This compression spring carries the rear of a motorcycle through its shock absorber.

It sits between two flat faces, each with a 55 mm centring spigot. With the suspension extended the faces are 202 mm apart at the nominal setting; the rider can move them to anything between 214 and 197 mm, and the spring must never be loose. The suspension then closes them by a further 70 mm.

Rate: 90 to 100 N/mm. It must not go solid at the shortest length. The outside has to stay within a 90 mm cylinder, and the whole shock is on a tight mass limit, so don't use room you don't need. Stone chips, salt and spray; the spring is in full view. 10,000 a year.

A free length of 215 mm keeps 1 mm of squeeze at the 214 mm setting. Coiled springs of this size scatter by about 2 mm either way, so 215 mm has to be the least: order 217 ± 2 mm. The bore is 56 mm, just clear of the spigots, because a larger coil needs thicker wire for the same rate and weighs more.

With 12 mm wire on a 68 mm mean diameter and seven active turns, G d⁴ / (8 D³ n) gives 93 to 96 N/mm. One closed turn at each end is ground flat for three quarters of the way round, which leaves the wire's tip 3 mm thick. Ground only to the middle of the wire, the flat would run just half way round, too little for the spring to sit square. The outside is 80 mm.

The shortest length is 197 − 70 = 127 mm, a squeeze of 88 mm: 8.4 kN and 850 MPa. For the longest spring, 219 mm, it is 92 mm: 8.8 kN and 890 MPa. Ordinary spring wire would take a set, so this needs 54SiCr6 of 1,900 MPa, coiled, tempered, ground, shot-peened and preset, then powder coated. Nine turns of wire, ground to the middle at the tips, would be 108 mm high when solid. Ground 3 mm deeper at each end they are 102 mm, which leaves 25 mm between coils before tolerances. That is tight for a dynamic spring, and its fatigue life has to be tested.

The model, in CadQuery:

```python
"""Spring. Right-handed, one closed and ground turn at each end.

Drawn squeezed to 202 mm, as fitted at the nominal setting, and not at its free length.
"""

import cadquery as cq

SPRING_BORE = 56
WIRE = 12
COILS = 7
SPRING_L = 202
FLAT = 0.75  # of a turn, ground at each end

radius, closed = (SPRING_BORE + WIRE) / 2, WIRE + 0.1
sunk = FLAT * closed - WIRE / 2  # how far beyond each end face the wire's middle starts
pitches = [closed] + [(SPRING_L + 2 * sunk - 2 * closed) / COILS] * COILS + [closed]

spring = cq.Workplane("XY")
for turn, pitch in enumerate(pitches):
    z = sum(pitches[:turn]) - sunk
    helix = cq.Wire.makeHelix(pitch, pitch, radius, center=cq.Vector(0, 0, z))
    section = cq.Plane(
        origin=(radius, 0, z),
        xDir=(0, 0, 1 if turn <= COILS else -1),
        normal=(0, -1, 0),
    )
    coil = cq.Workplane(section).circle(WIRE / 2).sweep(cq.Workplane(obj=helix), isFrenet=True)
    spring = spring.union(coil)

result = spring.intersect(cq.Workplane("XY").circle(2 * radius).extrude(SPRING_L))
```
